On top of each 400 V bushing sits an insulating cap that seals round the live stem and keeps rain off the joint below. We need 2000 a year. Zero is the cap's underside.

The stem is 42 mm in diameter and passes straight through. Below lies a flat rubber ring, 42.5 x 76, on the bushing's top face, which is 82 across. Above, an O-ring of 41 bore and 5 cord has to be driven onto the stem by a stiff washer, 62 across, under the stem's nut. Beneath it lies a washer of aramid paper, 42.5 x 62 and 1 thick, so that no metal bears on the cap. The pair must come to rest on the cap, so that the rubber isn't overloaded. The nut clamps the stack with about 5 kN. Height is free up to 50. It is outdoors, in sun, rain and frost, next to metal at 400 V and up to 100 °C.

Sun, wet and heat beside a live stem call for glazed porcelain. Every surface is round, so it can be turned from an extruded blank before firing.

Fired bores vary, so I leave 1 mm round the stem: 44 bore. At the top the bore opens in a 45° cone, 6 deep, to 56. The washer pushes the O-ring down the cone, which squeezes it inward onto the stem, and then lands on the rim round the cone. That rim has about 2 mm of flat, or 364 mm², so 5 kN presses it with 14 MPa. That is mild for porcelain in compression, as the paper evens out the load on the fired rim.

The lower part is a brim, 93 across and 15 high. It covers the rubber ring fully and overhangs the bushing's top by 5.5 all round, so water drips clear of the joint. Above it the crown narrows to 63, just wider than the washer. All outer corners are rounded, as sharp ones chip and take glaze badly. The cap is 44 high.

The part in CadQuery (millimetres):

```python
"""LV cap. The cone in its top drives the O-ring onto the stem."""

import cadquery as cq

LV_CAP_H = 44
LV_BRIM_R = 46.5
LV_BRIM_H = 15
LV_CROWN_R = 31.5
LV_GUIDE_R = 22
GLAND_CONE = 5
GLAND_STOP_T = 1


def outline(points):
    """A closed sketch through (u, v) points; a third number rounds that corner."""
    corners = [point[:2] for point in points]
    sketch = cq.Sketch().polygon([*corners, corners[0]])
    for u, v, radius in (point for point in points if len(point) == 3):
        corner = cq.selectors.NearestToPointSelector((u, v, 0))
        sketch = sketch.reset().vertices(corner).fillet(radius)
    return sketch.reset()


outside = [(LV_BRIM_R, 0, 3), (LV_BRIM_R, LV_BRIM_H, 3), (LV_CROWN_R, LV_BRIM_H + 1, 2), (LV_CROWN_R, LV_CAP_H, 1.5)]
cone = GLAND_CONE + GLAND_STOP_T
seal_seat = [(LV_GUIDE_R + cone, LV_CAP_H), (LV_GUIDE_R, LV_CAP_H - cone)]

result = (
    cq.Workplane("XZ")
    .placeSketch(outline([(LV_GUIDE_R, 0), *outside, *seal_seat]))
    .revolve(360, (0, 0, 0), (0, 1, 0))
)
```
